Under the front of a hinged lid, this is the piece that a solenoid lock's bolt catches. Taking the lid's underside and the middle of the part as datum, the 10 mm square bolt comes in level from the left, looking forward, its lower face 32.25 mm down and its tip 2.5 mm short of the middle, and the part passes through a slot 25 mm wide and 11 mm deep as the lid shuts; two M3 screws come down through the lid 5.5 mm to each side, 15 mm ahead of the slot's middle. A pull on the lid puts 165 N on it, the bolt must be able to withdraw unloaded, and 1,000 are made yearly for indoor use.

The bolt comes from the side, so the part needs a hook that is open to that side. An angle of 3 mm S235 does it: a foot under the lid, and a 21 mm wide leg with a notch cut in from one edge. Laser and one bend make it, and zinc keeps it clean.

The notch is 10 mm deep and 15 mm high. Its lower edge lies 33.25 mm down, 1 mm under the bolt, so the shut lid does not load the bolt. The bolt overlaps the toe by 8 mm and stops 2 mm short of the notch's end. The toe is 10 mm high. Its two lower corners hang 43 mm below a lid that guests reach under, and square ones could cut a hand: both are rounded to 3 mm in the laser's outline, and all edges are deburred before the zinc goes on.

The weak place is the foot at its two tapped holes, where 15 mm of width remains: 165 × 15 = 2,475 N mm on 22.5 mm³ gives 110 MPa. The neck beside the notch, 11 mm wide, sees less. The M3 threads are cut in the foot itself, so no loose nuts are needed.

The part in build123d (millimetres):

```python
"""Striker. Hangs from z = 0, its foot forward; its toe hooks under the lock's bolt."""

from build123d import *

WALL = 3
BAND_H = 33
LID_Z = 43
LOCK_BODY = (50, 24, 22.5)
LOCK_BOLT = 10
LOCK_THROW = 10
STRIKER_W, STRIKER_FOOT, STRIKER_TOE, STRIKER_SCREW, STRIKER_GAP, STRIKER_PLAY = 21, 22, 10, (5.5, 15), 2, 1
STRIKER_TOE_R = 3  # lower corners, which hands can meet under the open lid; all edges are deburred too
THICK = 3


def pair(x):
    return [(-x, 0), (x, 0)]


def holes(*rows):
    """A sketch of round holes from (diameter, points) rows; a tapped hole has its thread's diameter."""
    with BuildSketch() as sketch:
        for d, points in rows:
            with Locations(*points):
                Circle(d / 2)
    return sketch.sketch


def folded(points, t):
    """The section of bent sheet, t thick, from the corners of its middle line; the inner radius is t."""
    with BuildLine() as middle:
        FilletPolyline(*points, radius=1.5 * t)
    with BuildSketch() as section:
        trace(middle.line, line_width=t)
    return section.sketch


CAP_BRACKET_Z = BAND_H - WALL - THICK  # underside of the slotted sheet, from which the lock hangs; measured from the same level as LID_Z
STRIKER_HOLES = [(x, -STRIKER_SCREW[1]) for x, _ in pair(STRIKER_SCREW[0])]

t, half = THICK, STRIKER_W / 2
toe = CAP_BRACKET_Z - (LOCK_BODY[2] + LOCK_BOLT) / 2 - STRIKER_PLAY - LID_Z
with BuildPart() as striker:
    with BuildSketch(Plane.YZ):
        add(folded([(-STRIKER_FOOT, -t / 2), (0, -t / 2), (0, toe - STRIKER_TOE)], t))
    extrude(amount=half, both=True)
    with BuildSketch(Plane.XZ):
        with Locations((half, toe)):
            RectangleRounded(2 * LOCK_THROW, LOCK_BOLT + STRIKER_PLAY + 2 * STRIKER_GAP, t / 2, align=(Align.CENTER, Align.MIN))
    extrude(amount=t, both=True, mode=Mode.SUBTRACT)
    extrude(holes((3, STRIKER_HOLES)), amount=-t, mode=Mode.SUBTRACT)
    fillet(striker.edges().filter_by(Axis.Y).group_by(Axis.Z)[0], STRIKER_TOE_R)

result = striker.part
```
